After a parachute landing, an unmanned aircraft of 32 kg settles on its belly, and this part takes the rear contact so that skin and camera window stay off the ground. It sits on the centreline, over the seam of the two skin halves. These are a 1.5 mm sandwich, carbon cloth on either side of 1 mm of PMI foam, and rise by 2° to either side of the seam. Take as datum the rear edge of the belly hatch opening, at the height of the belly's lowest point. The skin lies 5 mm above that height at 14 mm aft, 10 mm at 74 mm and 22 mm at 134 mm. The hatch edge must stay free. The static load here is about 93 N, and up to 560 N at a landing shock of 6 g, with scraping sideways and fore and aft on grass, soil or stones. Sixty are needed a year, and worn ones are replaced.

This is a wear part, so it should be cheap and light. I cut it by laser from 12 mm plywood, sand the char off its upper edge, paint all but that edge and bond it to skin that is sanded bare. Its upper edge follows the belly's curve with 0.1 mm for glue at the seam; as it is square across and the belly rises to either side, the glue is 0.3 mm thick at the skid's sides.

It is 120 mm long and starts 14 mm behind the hatch opening. It stands 16 mm deep at its middle, and because the belly rises towards the tail, its lowest point ends about 8.5 mm below the belly's lowest. The ends taper to 3 mm so that it rides over the ground rather than digging in.

The bond covers 12 × 120 = 1,440 mm², so 560 N presses with 0.4 MPa. Scraping sideways with half that load, 16 mm down, tips the skid with 4.5 N·m; over a base modulus of 2,880 mm³ that is 1.6 MPa at the edge of the bond, which epoxy on plywood can bear. The foam in the skin can't: on the pressed edge the two add up to 1.9 MPa, and PMI foam of the usual 50 to 75 kg/m³ crushes at about 0.9 to 1.5 MPa. So I ask the designer of the skin halves for solid glass laminate in place of the foam under the skid and 10 mm beyond it all round: 1 mm thick and 32 × 140 mm in all, half of it in each skin half. It bears over 100 MPa, adds about 8 g, ends 4 mm short of the hatch opening and leaves the shape of skin and skid as it is. No skid is bonded to skin without it.

The model, in build123d:

```python
"""Tail skid.

The solid's x runs aft from the spinner's tip, its y up from the thrust line, its z to the left from the centreline;
hull_row, hull_z, deck_normal and skid call these y, z and x.
The rear edge of the belly hatch opening is at x = 1365.6, the belly's lowest point at y = -146.
The skin needs solid glass laminate in place of its foam from x = 1370 to 1510 and from z = -16 to 16.
"""

import math
from bisect import bisect
from functools import cache
from build123d import *

RIDGE = 2  # degrees by which deck and belly fall from the seam: the draft
BILGE = 4.5  # fullness of the lower corners
HULL = ((96, 87, -44, 45, 4.5), (114, 97, -55, 53, 4.5), (140, 103, -68, 62, 4.5), (200, 110, -94, 81, 4.5),
        (312, 121, -122, 106, 4.5), (420, 129, -129, 126, 5), (590, 135, -134, 157, 5.5), (700, 135, -137, 173, 7),
        (800, 135, -139, 179, 7.5), (920, 135, -142, 174, 7.5), (1060, 135, -144, 161, 7), (1230, 134, -146, 149, 6),
        (1400, 130, -140, 135, 5.5), (1600, 118, -100, 114, 5), (1800, 101, -52, 87, 4.5), (1930, 86, -22, 65, 4.5),
        (1970, 75, -11, 56, 4.5), (2000, 50, 4, 41, 4.5))
SKIDS = ((475, 738), (1380, 1500))
SKID_T, SKID_H = 12, 16


def tan(angle):
    return math.tan(math.radians(angle))


def steps(a, b, count):
    return [a + (b - a) * k / count for k in range(count + 1)]


def plate(sketch, thickness):
    with BuildPart() as part:
        extrude(sketch, thickness / 2, both=True)
    return part.part


def curve(points):
    return Edge.make_spline([Vector(p) for p in points], parameters=list(range(len(points))))


def closed(first, second):
    """The outline between two runs of edges that go the same way."""
    ends = ((first[0] @ 0, second[0] @ 0), (first[-1] @ 1, second[-1] @ 1))
    start, end = ([Edge.make_line(a, b)] if (a - b).length > 1e-4 else [] for a, b in ends)
    return Wire([*first, *end, *second[::-1], *start])


def between(upper, lower):
    """The flat face between two rows of points."""
    face = Face(closed([curve(lower)], [curve(upper)]))
    return face if face.normal_at().Z > 0 else -face


@cache
def hull_row(y):
    """Half width, belly, deck and fullness at y, on curves that never overshoot the rows."""
    k = min(max(bisect([r[0] for r in HULL], y) - 1, 0), len(HULL) - 2)

    def slope(j, i):
        p, q = ((HULL[n + 1][i] - HULL[n][i]) / (HULL[n + 1][0] - HULL[n][0]) for n in (max(j - 1, 0), min(j, len(HULL) - 2)))
        return 2 * p * q / (p + q) if p * q > 0 else 0

    h = HULL[k + 1][0] - HULL[k][0]
    t = (y - HULL[k][0]) / h
    return [(1 - t) ** 2 * ((1 + 2 * t) * HULL[k][i] + t * h * slope(k, i))
            + t * t * ((3 - 2 * t) * HULL[k + 1][i] + (t - 1) * h * slope(k + 1, i)) for i in range(1, 5)]


def hull_z(x, y, side=1, depth=0):
    """Height of the deck (side 1) or the belly (-1)."""
    half, low, high, full = hull_row(y)
    power = full if side > 0 else BILGE
    z = (low + high) / 2 + side * (1 - abs(x / half) ** power) ** (1 / power) * ((high - low) / 2 - abs(x) * tan(RIDGE))
    return z - depth / deck_normal(x, y, side).Z if depth else z


def deck_normal(x, y, side):
    along_x, along_y = (hull_z(x + dx, y + dy, side) - hull_z(x - dx, y - dy, side) for dx, dy in ((0.5, 0), (0, 0.5)))
    return Vector(-along_x, -along_y, 1).normalized() * side


def skid(y0, y1):
    stations = steps(y0, y1, 12)
    with BuildSketch() as sketch:
        add(between([(y, hull_z(0, y, -1, -0.1)) for y in stations],
                    [(y, hull_z(0, y, -1) - 3 - (SKID_H - 3) * (1 - (2 * (y - y0) / (y1 - y0) - 1) ** 4)) for y in stations]))
    return plate(sketch.sketch, SKID_T)


result = skid(*SKIDS[1])
```
